- **Job:** an adjusting screw shifts a switch target along a pocket in a gripper's jaw. It turns on the spot while the target travels.
- **Datum:** the shoulder that takes its outward pull; z outward along its axis, mm.
- **Anchor:** a fixed block with a Ø3.2 hole from z 0 to 2.1. Behind it lies a Ø4.5 seat, 1.7 deep, closed at the back.
- **Target:** M3 thread, 8 long; its outer end must be able to stand at z 24.7.
- **Access:** from the jaw's end at z 27.7, with a 1.5 hexagon key; nothing may stick out.
- **Load:** the pull of a hand-tightened M3 clamp screw.
- **Number:** 2,400 a year.

The spindle must turn without travelling, so it has a head trapped behind the anchor. The head is 4 mm across, too big for the 3.2 mm hole, and 1.5 mm thick, which leaves 0.2 mm of end play in its seat.

A 2.3 mm neck, 2.1 mm long, lies inside the hole and gives the thread a place to run out. From there M3 runs to the tip at 26 mm, past the target's outermost place and 1.7 mm inside the jaw's end.

The key's socket is in the tip, the only end that can be reached. It is 2 mm deep and leaves little wall inside an M3 thread. That and the clamp's pull through the thin neck call for 42CrMo4. The piece is turned from bar, its socket broached, then zinc plated.

The model, in FreeCAD:

```python
"""Cam spindle. Origin under the head; the M3 shank runs up z and has the key's socket in its tip."""

from math import cos, pi, radians, sin, tan

import FreeCAD as App
import Part
from FreeCAD import Vector

LEAD = 0.3
DRILL_POINT = 140
SPINDLE_L = 26
SPINDLE_NECK_D = 2.3
SPINDLE_NECK_L = 2.1
SPINDLE_HEAD_D = 4
SPINDLE_HEAD_H = 1.5
SOCKET_AF, SOCKET_DEPTH, SOCKET_DRILLED = 1.5, 2, 2.6
SOCKET_PILOT = SOCKET_AF - 0.05
DOWN = Vector(0, 0, -1)


def point_length(d):
    return d / 2 / tan(radians(DRILL_POINT / 2))


def drill(d, depth, z):
    """A hole that ends in the drill's point."""
    hole = Part.makeCylinder(d / 2, depth, Vector(0, 0, z), DOWN)
    point = Part.makeCone(d / 2, 0, point_length(d), Vector(0, 0, z - depth), DOWN)
    return hole.fuse(point)


head = Part.makeCylinder(SPINDLE_HEAD_D / 2, SPINDLE_HEAD_H, Vector(0, 0, -SPINDLE_HEAD_H))
neck = Part.makeCylinder(SPINDLE_NECK_D / 2, SPINDLE_NECK_L)
shank = Part.makeCylinder(3 / 2, SPINDLE_L - SPINDLE_NECK_L, Vector(0, 0, SPINDLE_NECK_L))
spindle = head.multiFuse([neck, shank]).removeSplitter()
spindle = spindle.makeChamfer(LEAD, [e for e in spindle.Edges if e.CenterOfMass.z > SPINDLE_L - 0.001])

spindle = spindle.cut(drill(SOCKET_PILOT, SOCKET_DRILLED, SPINDLE_L))
corner_r = SOCKET_AF / 2 / cos(pi / 6)
corners = [Vector(corner_r * cos(i * pi / 3), corner_r * sin(i * pi / 3), SPINDLE_L) for i in range(6)]
hexagon = Part.Face(Part.makePolygon(corners + corners[:1]))
spindle = spindle.cut(hexagon.extrude(Vector(0, 0, -SOCKET_DEPTH)))

result = spindle.removeSplitter()
Part.show(result)
```
